This contact joins one chip pad to one pad of a wafer test card. Each card holds 128, so 25,600 are needed a year. Datum: card pad surface z = 0, with x = 0 on the chip pad's axis.

- Lower guide: 0.1 mm round hole at x = -0.4, from z = 0.15 to 0.95 mm.
- Upper guide: 0.1 mm round hole at x = 0, from z = 6.3 to 6.5 mm. The tip stands 0.4 mm beyond it.
- There is room out to x = 3 mm from z = 1 to 5.7 mm, and out to x = 1 mm from there to the upper guide; neighbours stand 0.2 mm away, square to x.
- The wafer pushes the tip in by 0.1 mm, at most 0.125 mm. Force at 0.1 mm: 15 to 40 mN.
- It stays in place when the wafer leaves, and always touches the card pad.
- For repair it passes a slot 0.18 x 0.1 mm.
- It carries 0.5 A.

At this size the spring has to be the whole part: one flat profile, laser-cut from 0.06 mm beryllium copper foil, which is springy and conducts well.

The beam is 0.055 mm wide and bows out to x = 0.5 mm, so every probe bends the same way and keeps 0.14 mm from its neighbour. The force is estimated at 21 mN at 0.1 mm, and the strain at 0.33% at 0.125 mm; both need testing. Over its corners the section is 0.081 mm, which slides in a 0.1 mm hole. With tail and tip on different axes it cannot turn.

A shoulder 0.14 mm wide and 0.1 mm high bears under the upper guide and still passes the repair slot. The free length is 6.95 mm in a 6.9 mm space, so the tail always presses on its pad. Both ends taper over 0.1 mm, to a 0.015 mm flat at the tip and 0.03 mm at the tail. They taper through the foil's thickness too, which the flat cut cannot give: these four bevels need a second laser cut, from the foil's edge.

CAD program (FreeCAD, mm):

```python
"""Probe."""

import math

import FreeCAD as App
import Part
from FreeCAD import Vector

STIFF_T = 12
PAD_T = 4
BOSS_H = 6
BOARD_T = 4.8
RING_T = 3.5
SHIM_T = 0.3  # picked from 0.05 to 0.65 to suit the soldered transformer: it sets the preload
SPACER_T = 3
TIP_PLATE_T = 2.5
TIP_LAND = 0.2
TRANSFORMER_T = 2.8
PROBE_T, PROBE_W, BOW, BOW_ZS = 0.06, 0.055, 0.5, (1.05, 4, 6)  # start, crest and end of the bow
TAIL_OFFSET = -0.4  # tail and tip on different axes: a probe can't turn against its neighbour
SHOULDER, TIP_OUT, PRELOAD = (0.14, 0.1), 0.4, 0.05
TIP_FLAT, TAIL_FLAT, TAPER = 0.015, 0.03, 0.1  # both ends are pointed both ways
Z_BACK = BOSS_H + PAD_T
Z_BOARD = Z_BACK + STIFF_T
Z_RING = Z_BOARD + BOARD_T
Z_PROBE = Z_RING + TRANSFORMER_T
Z_SPACER = Z_RING + RING_T + SHIM_T
Z_TIP_PLATE = Z_SPACER + SPACER_T
Z_FACE = Z_TIP_PLATE + TIP_PLATE_T
PROBE_H = Z_FACE + TIP_OUT - Z_PROBE


def probe_spine():
    """The centre line between the two points, at its free length: the tail presses on its pad by the preload.

    Gives (x, z, heading from +z) at the ends of its lines and at the start, middle and end of its tangent arcs.
    """
    z0, z1, z2 = BOW_ZS
    spine = [(TAIL_OFFSET, TAPER - PRELOAD, 0), (TAIL_OFFSET, z0, 0)]
    for x, z in (((TAIL_OFFSET + BOW) / 2, (z0 + z1) / 2), (BOW, z1), (BOW / 2, (z1 + z2) / 2), (0, z2)):
        x_start, z_start, heading = spine[-1]
        chord = math.atan2(x - x_start, z - z_start)
        to_middle = math.hypot(x - x_start, z - z_start) / 2 / math.cos((chord - heading) / 2)
        angle = (heading + chord) / 2
        spine.append((x_start + to_middle * math.sin(angle), z_start + to_middle * math.cos(angle), chord))
        spine.append((x, z, 2 * chord - heading))
    spine.append((0, PROBE_H - TAPER, 0))
    return spine


def probe_profile():
    """Tail, bowed beam of even width, shoulder and tip."""
    left, right = [], []
    for edges, side in ((left, -PROBE_W / 2), (right, PROBE_W / 2)):
        points = [Vector(x + side * math.cos(a), 0, z - side * math.sin(a)) for x, z, a in probe_spine()]
        edges.append(Part.makeLine(points[0], points[1]))
        for i in range(1, len(points) - 2, 2):
            edges.append(Part.Arc(*points[i:i + 3]).toShape())
        straight = points[-2:]
        if side > 0:
            x = SHOULDER[0] - PROBE_W / 2
            top = PROBE_H - TIP_OUT - TIP_LAND
            bottom = top - SHOULDER[1]
            straight[1:1] = [Vector(side, 0, bottom), Vector(x, 0, bottom), Vector(x, 0, top), Vector(side, 0, top)]
        edges.extend(Part.makeLine(a, b) for a, b in zip(straight, straight[1:]))
    ends = []
    for x, z, flat, back in ((TAIL_OFFSET, -PRELOAD, TAIL_FLAT, TAPER), (0, PROBE_H, TIP_FLAT, -TAPER)):
        points = [
            Vector(x - PROBE_W / 2, 0, z + back),
            Vector(x - flat / 2, 0, z),
            Vector(x + flat / 2, 0, z),
            Vector(x + PROBE_W / 2, 0, z + back),
        ]
        ends.append([Part.makeLine(a, b) for a, b in zip(points, points[1:])])
    tail, tip = ends
    return Part.Face(Part.Wire(left + tip + right[::-1] + tail[::-1]))


half = [(TAIL_FLAT / 2, -PRELOAD), (PROBE_T / 2, TAPER - PRELOAD), (PROBE_T / 2, PROBE_H - TAPER), (TIP_FLAT / 2, PROBE_H)]
probe = probe_profile().translated(Vector(0, -PROBE_T, 0)).extrude(Vector(0, 2 * PROBE_T, 0))

# the foil seen edge on, with its four bevels
outline = [Vector(-2 * BOW, y, z) for y, z in half + [(-y, z) for y, z in half[::-1]]]
foil = Part.Face(Part.makePolygon(outline + outline[:1])).extrude(Vector(4 * BOW, 0, 0))

result = probe.common(foil).removeSplitter()
Part.show(result)
```
